At the tail of a two-wheeled robot, the chassis' side walls need tying together above the casters' axle, and the tie also carries equipment. Coordinates start at the floor under the drive axle, x forward.

The walls' flanges have their tops at z 69, with M4 threads at x -206 and -178, y ±118. Two caster wheels, 100 mm in diameter and 38 wide, are centred at x -229, y ±82.5, z 50, so they rise past the part. On top sits a 0.56 kg computer, with M4 holes 75 mm square round x -218; its air goes down through a 42 mm square duct at x -190. Below hang 1.1 kg of weights on M5 screws at x -201, y ±42. Bumps reach 5 g. The housing starts at x -285, and ahead of the part the battery rises past it from x -158. 500 a year.

The wheels pass through the part's level, so it is a flat plate with deep notches. One laser cut in S235 makes it, and powder protects it.

Each notch is 43 mm wide, 2.5 mm clear of the wheel on both sides. What remains ahead of it is an arm 16 mm wide, the weakest place. Each arm carries half of 19 N, the plate's own middle included, 57 mm from its screws: 9.5 x 57 / 24 = 23 MPa at 3 mm thickness, or about 113 MPa in a 5 g bump. The load's centre lies 32 mm behind the arm and twists it too: 9.5 x 32 / (0.29 x 16 x 3 x 3) = 7 MPa of shear, or 36 MPa in the bump, which with the bending makes about 129 MPa. At 2 mm it would be about 270 MPa, past the yield of 235.

Between the wheels the plate runs back to x -266 under the computer, and its 4.8 mm holes give the M4 screws play. The duct is a plain 42 mm opening. The weights' screws go into M5 clinch nuts, for which 6.4 mm holes are drilled.

The part in CadQuery (millimetres):

```python
"""Caster plate. It ties the cheeks over the casters' axle, and carries the computer and the trim weights.

Z = 0 is its underside, which lies on the flanges, 69 above the floor.
"""

import cadquery as cq

CHEEK_Y = 128
PLATE = 3
CASTER_X = -229
CASTER_Y = 82.5
CASTER_R = 50
CASTER_ROOM = 43
TAIL_FLANGE = (-216, -168)
TAIL_SCREWS = [(x, y) for x in (-206, -178) for y in (-118, 118)]
COMPUTER_X = -218
VESA = 75
FAN_X = -190
DUCT = 42
WEIGHT_SCREWS = [(-201, -42), (-201, 42)]
CLINCH_HOLE = {3: 4.2, 4: 5.4, 5: 6.4}  # for self-clinching nuts and standoffs, by thread
SIDES = (-1, 1)  # right, left


def grid(width, length, x=0, y=0):
    return [(x + a * width / 2, y + b * length / 2) for a in SIDES for b in SIDES]


CASTER_FRONT = CASTER_X + CASTER_R + 1  # of the wheels' slots
COMPUTER_SCREWS = grid(VESA, VESA, COMPUTER_X)  # VESA 75

inner, outer = CASTER_Y - CASTER_ROOM / 2, CASTER_Y + CASTER_ROOM / 2
half = [(-162, CHEEK_Y - 2), (TAIL_FLANGE[0], CHEEK_Y - 2), (TAIL_FLANGE[0], outer), (CASTER_FRONT, outer), (CASTER_FRONT, inner), (TAIL_FLANGE[0], inner), (-266, 46)]
duct = cq.Workplane("XY", origin=(FAN_X, 0, 0)).rect(DUCT, DUCT).extrude(PLATE).edges("|Z").fillet(3)
plate = (
    cq.Workplane("XY")
    .polyline(half + [(x, -y) for x, y in half[::-1]])
    .close()
    .extrude(PLATE)
    .edges("|Z")
    .fillet(5)
    .cut(duct)
)
plate = plate.faces(">Z").workplane(origin=(0, 0, 0)).pushPoints(WEIGHT_SCREWS).hole(CLINCH_HOLE[5])
plate = plate.faces(">Z").workplane(origin=(0, 0, 0)).pushPoints(TAIL_SCREWS + COMPUTER_SCREWS).hole(4.8)

result = plate
```
